The slides of a placement machine are pulled by open toothed belts. Each belt's two ends are fixed to the slide, one clamp to an end, facing each other.

- Belt: HTD, 3 mm pitch, 9 mm wide; 1.26 mm from back to tooth root, with teeth 1.14 mm high. Its back lies against the slide.
- Slide: a flat face with two M3 threads for each clamp, 28 mm apart across the belt.
- Pull: up to 126 N on one belt.
- On the long axis the clamps also tension the belt. Each needs 5 mm of travel along it, moved by hand tools and then locked.
- One design for both ends and both axes.
- The grip must not depend on how hard a fitter tightens the screws.
- 2,400 a year.

The grip has to be the same whoever tightens it, so the clamp's feet seat on the slide. The channel between them is 1.1 mm deep for a belt of 1.26 mm, and the belt is squeezed by 13%, no more. Five grooves at 3 mm pitch hold the teeth. At 126 N each tooth takes 25 N, before friction helps.

For tension, the M3 holes are slots 8.4 mm long, which gives the 5 mm of travel. Two more holes run along the belt, one tapped and one clear, 19 mm apart. When a second clamp is turned round to face the first, its clear hole meets the other's tapped one. Two long screws then draw the pair together, and a single design serves both ends.

It is 16 × 36 mm and 6.3 mm thick, milled from 6061 flat bar. The draw holes stand just over 1 mm from the slots and the tooth grooves, and the ridges between the grooves are 0.9 mm thick, so none of them can grow.

The part in build123d (millimetres):

```python
"""Belt clamp. It grips five teeth of one end of a belt, and the draw screws slide it in its slots. Its feet seat on metal when the belt is squeezed 13%."""

from build123d import *

RIGHT = (1, 0, 0)
BACK = (0, 1, 0)
UP = (0, 0, 1)
CUT = Mode.SUBTRACT
FROM_BASE = (Align.CENTER, Align.CENTER, Align.MIN)
CLEAR = {2: 2.4, 3: 3.4, 4: 4.5, 5: 5.5, 6: 6.6}  # clearance holes
BELT_PITCH = 3
BELT_W = 9
BELT_BACK = 0.88
BELT_LAND = 0.38
CLAMP_T, CLAMP_HOLES, CLAMP_GAP, CLAMP_L, CLAMP_SLIDE = 5, 28, 1.1, 5 * BELT_PITCH + 1, 5
DRAW_SCREWS, DRAW_DEPTH = 19, 2  # a pair draws the two ends of the long axis's belt together


def pose(point, way=UP, x_way=None):
    """A place whose z points along way."""
    return Plane(point, x_dir=x_way or (BACK if abs(way[0]) > 0.9 else RIGHT if not way[0] else BACK), z_dir=way).location


def block(x, y, z, mode=Mode.ADD):
    """A box between two x, two y and two z."""
    with Locations((sum(x) / 2, sum(y) / 2, sum(z) / 2)):
        Box(abs(x[1] - x[0]), abs(y[1] - y[0]), abs(z[1] - z[0]), mode=mode)


def span(size, centre=0):
    return centre - size / 2, centre + size / 2


def rod(d, low, high, mode=Mode.ADD):
    """A cylinder on the z axis."""
    with Locations((0, 0, low)):
        Cylinder(d / 2, high - low, align=FROM_BASE, mode=mode)


def holes(face, points, d, depth, sink=0):
    """Holes into the face that looks along face; sink is the diameter of a 90 degree countersink or lead-in."""
    with Locations(*[pose(p, face) for p in points]):
        rod(d, -depth, 0, CUT)
        if sink:
            Cone(d / 2, sink / 2, (sink - d) / 2, align=(Align.CENTER, Align.CENTER, Align.MAX), mode=CUT)


feet = BELT_BACK + BELT_LAND
with BuildPart() as clamp:
    with BuildSketch(Plane.XY.offset(feet)):
        RectangleRounded(CLAMP_L, CLAMP_HOLES + 8, 2)
        with GridLocations(1, CLAMP_HOLES, 1, 2):
            SlotOverall(CLEAR[3] + CLAMP_SLIDE, CLEAR[3], mode=CUT)
    extrude(amount=-feet - CLAMP_T)
    block(span(6 * BELT_PITCH), span(BELT_W + 5), (feet - CLAMP_GAP, feet), CUT)
    with BuildSketch(Plane.XY.offset(-1.3)):
        with GridLocations(BELT_PITCH, 1, 5, 1):
            SlotOverall(BELT_W + 4, 2.1, rotation=90)
    extrude(amount=CLAMP_T, mode=CUT)
    for y, d in zip(span(DRAW_SCREWS), (3, CLEAR[3])):
        holes(RIGHT, [(CLAMP_L / 2, y, -DRAW_DEPTH)], d, CLAMP_L)

result = clamp.part
```
